Between a robot's tool flange and the frame of its gripper sits this adapter, made 200 times a year. Above is the flange, 100 mm across, with eight M6 threads on an 84 mm circle and a 6 mm dowel hole 31.5 mm from the centre, midway between two of them and, seen from above, 45 degrees clockwise from the gripper's long axis. Below, a 100 mm clamping disc has a 40 mm spigot that must pass through into the flange's recess and centre both; its M6 x 40 screws come up from beneath. Four posts, 16 mm thick with M8 threads, hang at ±118 and ±36 mm from the centre and carry the frame. The whole gripper may weigh only 9 kg. In the hardest swing it pulls sideways with 390 N, about 200 mm below the adapter, besides 150 N of weight.

Every gram here comes off the payload, so I mill it from 6061 and hollow it where nothing is fastened. It measures 278 x 96 x 20 mm, enough to surround the post screws.

The pockets start 53 mm from the centre, outside the flange's 50 mm radius, so the clamped area stays solid. They are 16 mm deep and leave a 4 mm floor with 6 mm ribs, saving about 0.5 kg. A swing along the plate puts 78 N m on the posts, or 330 N on each end, besides 75 N of weight. At the pockets' inner ends, 65 mm from the posts, that bends the plate with 26 N m, about 22 MPa. A swing across the plate is harder on it, for there the posts stand only 72 mm apart: each takes 540 N, or 580 N with its share of the weight. Even if a 6 x 20 mm rib bore that alone, 65 mm out, it would see 38 N m and 94 MPa, less than half of the 240 MPa at which 6061-T6 yields.

The 40 mm bore goes right through for the spigot. The dowel hole is 8 mm deep and slightly tight, so the dowel stays in the plate. Post screws enter from above, with heads sunk 9 mm so that the top stays flat.

The model, in OpenSCAD:

```openscad
// Gripper plate.

$fn = 96;

LEAD = 0.8;
CLEAR_6 = 6.6;
CLEAR_8 = 9;
DOWEL_GRIP = 0.02;  // off the reamed hole that a dowel stays in
ISO_PCD = 63;
ISO_PILOT = 40;
TOOL_PCD = 84;
GRIP_PLATE = [278, 96];
GRIP_T = 20;
POSTS = [236, 72];
eps = 0.01;

module ring(pcd, count, start = 0) {
    for (k = [0 : count - 1])
        rotate([0, 0, start + 360 * k / count]) translate([pcd / 2, 0, 0]) children();
}

module grid(w, h) {
    for (x = [-1, 1], y = [-1, 1])
        translate([x * w / 2, y * h / 2, 0]) children();
}

module oblong(w, h, r) {
    offset(r = r) square([w - 2 * r, h - 2 * r], center = true);
}

// A through bore with a lead-in chamfer at its top, z = 0
module bore(d, depth) {
    rotate_extrude()
        polygon([
            [0, -depth - eps],
            [d / 2, -depth - eps],
            [d / 2, -LEAD],
            [d / 2 + LEAD + eps, eps],
            [0, eps]
        ]);
}

module through_hole(d) {
    translate([0, 0, -eps]) cylinder(d = d, h = GRIP_T + 2 * eps);
}

// A reamed blind hole down from z = 0, its core drilled deeper
module ream(d, depth, deeper = 1) {
    core = round((d - 0.2) * 10) / 10;
    rotate_extrude()
        polygon([
            [0, eps],
            [d / 2 + 0.3 + eps, eps],
            [d / 2, -0.3],
            [d / 2, -depth],
            [core / 2, -depth],
            // The end of a drilled hole: a 140 degree point.
            [core / 2, -depth - deeper],
            [0, -depth - deeper - core / 2 * tan(20)]
        ]);
}

difference() {
    linear_extrude(GRIP_T) oblong(GRIP_PLATE[0], GRIP_PLATE[1], 6);

    // pilot
    translate([0, 0, GRIP_T]) bore(ISO_PILOT, GRIP_T);

    // lightening
    for (p = [[80, 54, 84], [113, 40, 48]], side = [-1, 1])
        translate([side * p[0], 0, 4])
            linear_extrude(GRIP_T - 4 + eps) oblong(p[1], p[2], 9);

    // flange screws
    ring(TOOL_PCD, 8, 22.5) through_hole(CLEAR_6);

    // dowel
    translate([0, 0, GRIP_T]) ring(ISO_PCD, 1, -45) ream(6 - DOWEL_GRIP, 8);

    // post screws
    grid(POSTS[0], POSTS[1]) through_hole(CLEAR_8);

    // counterbores
    translate([0, 0, GRIP_T - 9])
        grid(POSTS[0], POSTS[1]) cylinder(d = 15, h = 9 + eps);
}
```
